The bone next to the knuckle of a robot hand's little finger turns from −10 to 90 degrees in a fork 9.4 mm wide inside. From the knuckle's axis (mm), it holds a 6 mm steel axle with a flat, whose middle is cut to a 3 mm crank pin 0.9 forward and 2.2 up; two opposing 0.7 mm tendons turn it at a radius of 6.05, 2.5 to one side, with up to 50 N held and 75 N for a second as they speed up. A third tendon crosses the axis behind the crank pin and leaves 5 forward at the next joint, 38 up. That joint is a rubber strip, 12 wide and 2 thick, held by two M2 screws at ±3.5, 5.9 below it, and leaning 3° to give half of its rest bend. A rubber sleeve with an 11 × 10.2 opening stretches over the bone, and an elastic thread runs up its back. Five a year, indoors.

Two things meet here: a drum that must turn freely in the fork, and a bone that must hold a sleeve. The drum is 8.8 mm wide, which leaves 0.3 mm on each side, less than a tendon's thickness, so no tendon can slip down beside it. Its groove is 5.7 mm in radius, half a tendon under the pulling radius. Both knuckle tendons rise from it into the link and are knotted in a hole at the back.

The axle's hole is D-shaped at one end, so the flat takes the torque. A fan-shaped slot, 1.8 mm wide, lets the third tendon cross through the whole swing; from there a slanted 1.4 mm bore leads it forward and ends in a trumpet.

The bone is 12 × 11.2 mm, so the sleeve is stretched by 0.5 mm all round, and notches give it a hold. The strip's seat slopes by 3 degrees. I print it in PLA on its back, so the layers run along the finger and bending doesn't part them. The drum reaches 6.5 mm behind the axis and the bone only 4.2, so the bone lies on 2.3 mm of support.

The part in CadQuery (millimetres):

```python
"""First link short."""

import math
import cadquery as cq

CLEAR_2 = 2.2
SINK_2 = 3.8
SLIP = 0.3  # round a pin, rod or nut in a hole that is left as printed
LEAD_IN = 0.3
TENDON, TENDON_WAY, FLARE_R = 0.7, 1.4, 2  # a tendon's hole opens in a trumpet of this radius
BONE_W, BONE_FRONT, BONE_BACK, BONE_ROUND = 12, 7, 4.2, (4.5, 0.6)
SKIN_FRONT = 10
GRIP_DEPTH = 0.6
GRIP_FIRST = 24
FLEX_T = 2
REST_BEND = 6  # of each joint: the flexure is flat, and each of its seats slopes by half of this
SEAT, MOUTH, BACK_GAP = 8.1, 8.4, 0.25  # from a joint to its seat's end, and to the mouth of the flexor's hole
CLAMP_AT = 5.9
CLAMP_X = 3.5
CLAMP_T = 4
CLAMP_SCREW = 8
FLEXOR_Y = -5
HUB_R = 5.5
HUB_W = 8.8
HUB_GROOVE_R = 5.7
GROOVE_X = 2.5
RIM = 0.8
NECK = 5
HUB_ARM = HUB_GROOVE_R + TENDON / 2
DRUM_R = HUB_GROOVE_R + RIM
AXLE_D, AXLE_PLAY, AXLE_SHOULDER, AXLE_FLAT = 6, 0.2, (3, 0.3), 1.8  # play: for the epoxy; the shoulder meets a bearing's inner ring; the flat keys the axle, and its end stops it
AXLE_KEY = 2.6
CRANK_D, CRANK_W, CRANK_OFF, CRANK_TURN = 3, 1.8, 2.4, 35  # turn: from the flat
FINGER_CRANK = 111
KNOT_Y, KNOT_Z, THREAD_Z = 1, 11, 18  # tie-off holes of the knuckle tendons and of the elastic thread
FIRST_SHORT = 38
FORK_IN = 4.7
X, Y, Z = cq.Vector(1, 0, 0), cq.Vector(0, 1, 0), cq.Vector(0, 0, 1)


def block(x, y, z):
    """A box between two values on each axis."""
    size = (x[1] - x[0], y[1] - y[0], z[1] - z[0])
    return cq.Workplane("XY").box(*size, centered=False).translate((x[0], y[0], z[0]))


def bore(at, way, d, depth, mouth=0):
    """A hole from a face inward; mouth is the diameter of its 90 degree countersink or lead-in."""
    hole = cq.Workplane(cq.Plane(origin=at, normal=way)).circle(d / 2).extrude(depth)
    if mouth:
        sink = cq.Solid.makeCone(mouth / 2, d / 2, (mouth - d) / 2, cq.Vector(at), way)
        hole = hole.union(cq.Workplane(obj=sink))
    return hole


def flare(at, way, d=TENDON_WAY, radius=FLARE_R, turn=50):
    """The trumpet at the mouth of a tendon's hole, in which it may bend by turn; way leads into the hole."""
    wall = [
        (d / 2 + radius * (1 - math.cos(a)), radius * (math.sin(math.radians(turn)) - math.sin(a)))
        for a in (math.radians(turn * k / 2) for k in range(3))
    ]
    return (
        cq.Workplane(cq.Plane(origin=at, xDir=X, normal=X.cross(way)))
        .moveTo(*wall[0])
        .threePointArc(wall[1], wall[2])
        .lineTo(wall[2][0], -radius / 2)
        .lineTo(0, -radius / 2)
        .lineTo(0, wall[0][1])
        .close()
        .revolve(360, (0, 0, 0), (0, 1, 0))
    )


# the bone: round in front, nearly square behind
link = (
    block((-BONE_W / 2, BONE_W / 2), (-BONE_FRONT, BONE_BACK), (NECK, FIRST_SHORT - BACK_GAP))
    .edges("|Z and <Y").fillet(BONE_ROUND[0])
    .edges("|Z and >Y").fillet(BONE_ROUND[1])
)

# a knuckle's hub: tendon drum, the axle's hole, and the fan in which the long flexor crosses the axis
link = (
    link
    .union(cq.Workplane("YZ").circle(HUB_R).extrude(HUB_W / 2, both=True))
    .union(block((-HUB_W / 2, HUB_W / 2), (0.8 - HUB_R, BONE_BACK), (0, NECK)))
    .union(cq.Workplane("YZ", origin=(CRANK_W / 2, 0, 0)).circle(DRUM_R).extrude((HUB_W - CRANK_W) / 2))
)

tendon_groove = (
    cq.Workplane("XY")
    .polyline([
        (GROOVE_X - 0.4, HUB_GROOVE_R),
        (GROOVE_X - 0.9, DRUM_R + 0.1),
        (GROOVE_X + 0.9, DRUM_R + 0.1),
        (GROOVE_X + 0.4, HUB_GROOVE_R),
    ])
    .close()
    .revolve(360, (0, 0, 0), (1, 0, 0))
)

crank_y = CRANK_OFF * math.cos(math.radians(FINGER_CRANK))
crank_z = CRANK_OFF * math.sin(math.radians(FINGER_CRANK))
far = 9
back, top = crank_y + CRANK_D / 2 + 1.2, crank_z + CRANK_D / 2 + SLIP
fan = (
    cq.Workplane("YZ")
    .polyline([(back, top), (-far, top), (-far, -far), (0, -far), (back, 0)])
    .close()
    .extrude(CRANK_W / 2, both=True)
)
link = link.cut(tendon_groove).cut(fan)

# The hole for an axle: round, then D-shaped from the step on which it stops.
axle_d, axle_end = AXLE_D + AXLE_PLAY, FORK_IN - AXLE_SHOULDER[1]
axle_turn = math.radians(FINGER_CRANK + CRANK_TURN)
flat = AXLE_FLAT + AXLE_PLAY / 2
flat_half = math.sqrt((axle_d / 2) ** 2 - flat ** 2)
keyed = (
    cq.Workplane(cq.Plane(origin=(0, 0, 0), xDir=(0, math.cos(axle_turn), math.sin(axle_turn)), normal=(-1, 0, 0)))
    .moveTo(flat, -flat_half)
    .threePointArc((-axle_d / 2, 0), (flat, flat_half))
    .close()
    .extrude(FORK_IN)
)
link = (
    link
    .cut(bore((axle_end, 0, 0), -X, axle_d, axle_end + FORK_IN - AXLE_KEY, axle_d + 2 * LEAD_IN))
    .cut(keyed)
)

# The sloping shelf that carries a flexure's end
seat = block((-BONE_W, BONE_W), (-SKIN_FRONT, FLEX_T / 2), (-SEAT, 1))
for x in (-CLAMP_X, CLAMP_X):
    head = (x, CLAMP_SCREW - CLAMP_T - FLEX_T / 2, -CLAMP_AT)
    seat = seat.union(bore(head, Y, SINK_2, BONE_BACK)).union(bore(head, -Y, CLEAR_2, BONE_BACK, SINK_2))
link = link.cut(seat.rotate((0, 0, 0), (1, 0, 0), REST_BEND / 2).translate((0, 0, FIRST_SHORT)))

CRANK_ARM = CRANK_D / 2 + TENDON / 2
start = cq.Vector(0, crank_y + CRANK_ARM, crank_z)
end = cq.Vector(0, FLEXOR_Y, FIRST_SHORT - MOUTH)
link = (
    link
    .cut(bore(start, end - start, TENDON_WAY, (end - start).Length + 0.5))
    .cut(flare(end, start - end))
)

# the knuckle's pair wraps the drum from both sides, rises into the link and is knotted in a pocket
link = (
    link
    .cut(block((GROOVE_X - 1, GROOVE_X + 1), (-BONE_FRONT, 0.5), (HUB_GROOVE_R - 0.1, DRUM_R + 0.2)))
    .cut(block((GROOVE_X - 1, GROOVE_X + 1), (-BONE_FRONT, -3.5), (NECK - 0.5, DRUM_R)))
    .cut(bore((GROOVE_X, KNOT_Y, HUB_ARM), Z, 1.8, KNOT_Z - HUB_ARM))
    .cut(bore((GROOVE_X + 0.3, BONE_BACK, KNOT_Z), -Y, 2.6, BONE_BACK + 0.4))
)

# A notch in each side of a bone
inner, outer = BONE_W / 2 - GRIP_DEPTH, BONE_W / 2 + 0.4
grip = (
    cq.Workplane("XZ", origin=(0, -2.4, 0))
    .polyline([
        (outer, GRIP_FIRST - 2),
        (inner, GRIP_FIRST - 1),
        (inner, GRIP_FIRST + 1),
        (outer, GRIP_FIRST + 2),
    ])
    .close()
    .extrude(-(3 + 2.4))
)
link = link.cut(grip).cut(grip.mirror("YZ"))

thread_groove = block((-0.6, 0.6), (BONE_BACK - 1, BONE_BACK + 1), (THREAD_Z, FIRST_SHORT))
link = link.cut(thread_groove).cut(bore((0, BONE_BACK, THREAD_Z), -Y, 2, 3))

result = link
```
